Eleven lines run from a robot's connector box through a tunnel in its cast-iron base. Close the tunnel round them, so that splash water from the base doesn't reach the box.

The tunnel is 114 mm wide and 88 mm high, with 14 mm corner radii. A cast groove, 8 mm wide and 2.5 mm deep, runs round it. Inboard, the lines gather into a 40 mm trunk. Their places there, across and up from its middle, in mm:
- 14 mm lines: (-1.6, 12.9), (12.4, 3.8), (-12.4, 3.8)
- 10 mm: (5, -9), (-5, -9)
- 7 mm: (9, 13.8), (15.2, -6.4), (-15.2, -6.4), (0, -2), (0, -16)
- 4 mm: (5.5, -16)

The trunk twists beyond the seal, and the lines must not slide or chafe. Traces of oil and grease. 300 a year, fitted by hand.

Cast grooves vary, so the seal has to give. It is die-cut from 8 mm NBR sheet, which stands oil and fills the groove's width.

Its outline is 121.4 x 95.4 mm. That is 1.2 mm more on each side than the groove's floor, so the rubber is squeezed all round and stays in place without screws or glue. It can be folded to go in.

Each line has a hole of its own diameter. In the trunk some lines touch, the 4 mm one and its 7 mm neighbour for example, and holes there would run into each other. So the whole pattern is spread 1.8 times from its middle. The thinnest bridge, between those two, is then 9.9 - 5.5 = 4.4 mm. The lines keep their order and don't cross on the way into the trunk.

CAD program (CadQuery, mm):

```python
"""Cable seal. Grips the harness in the base's tunnel, and shuts the connector box; the knife slits that let the lines in are left out."""

import math
import cadquery as cq


def polar(r, angle):
    return r * math.cos(math.radians(angle)), r * math.sin(math.radians(angle))


BOX_WALL = 18
BOX_NECK_W = 150
POWER_D, WRIST_POWER_D, SIGNAL_D, HOSE_D, EARTH_D = 14, 10, 7, 10, 4
TRUNK_D, BUNDLE_D = 40, 22
BUNDLE_X = (BUNDLE_D - TRUNK_D) / 2
LINES = {"power 1": (POWER_D, *polar(13, -7)), "power 2": (POWER_D, *polar(13, -73)), "power 3": (POWER_D, *polar(13, 73)),
         "encoder 1": (SIGNAL_D, *polar(16.5, 33)), "encoder 2": (SIGNAL_D, *polar(16.5, -113)), "encoder 3": (SIGNAL_D, *polar(16.5, 113)),
         "power 4": (WRIST_POWER_D, BUNDLE_X, 5), "hose": (HOSE_D, BUNDLE_X, -5), "encoder 4": (SIGNAL_D, BUNDLE_X + 7, 0), "tool": (SIGNAL_D, BUNDLE_X - 7, 0), "earth": (EARTH_D, BUNDLE_X - 7, 5.5)}
TUNNEL_H = 88
CABLE_SEAL_T = 8
SPREAD = 1.8
SEAL_GROOVE, SQUEEZE = 2.5, 1.2                # the cast groove's depth, and how far the seal is over its floor on each side


def tunnel(thickness, more=0):
    return (
        cq.Workplane("XY")
        .box(BOX_NECK_W - 2 * BOX_WALL + 2 * more, TUNNEL_H + 2 * more, thickness, centered=(True, True, False))
        .edges("|Z")
        .fillet(14 + more)
    )


seal = tunnel(CABLE_SEAL_T, SEAL_GROOVE + SQUEEZE)
for d, x, y in LINES.values():
    seal = (
        seal.faces(">Z")
        .workplane(origin=(0, 0, CABLE_SEAL_T))
        .pushPoints([(SPREAD * y, SPREAD * x)])
        .hole(d)
    )

result = seal
```
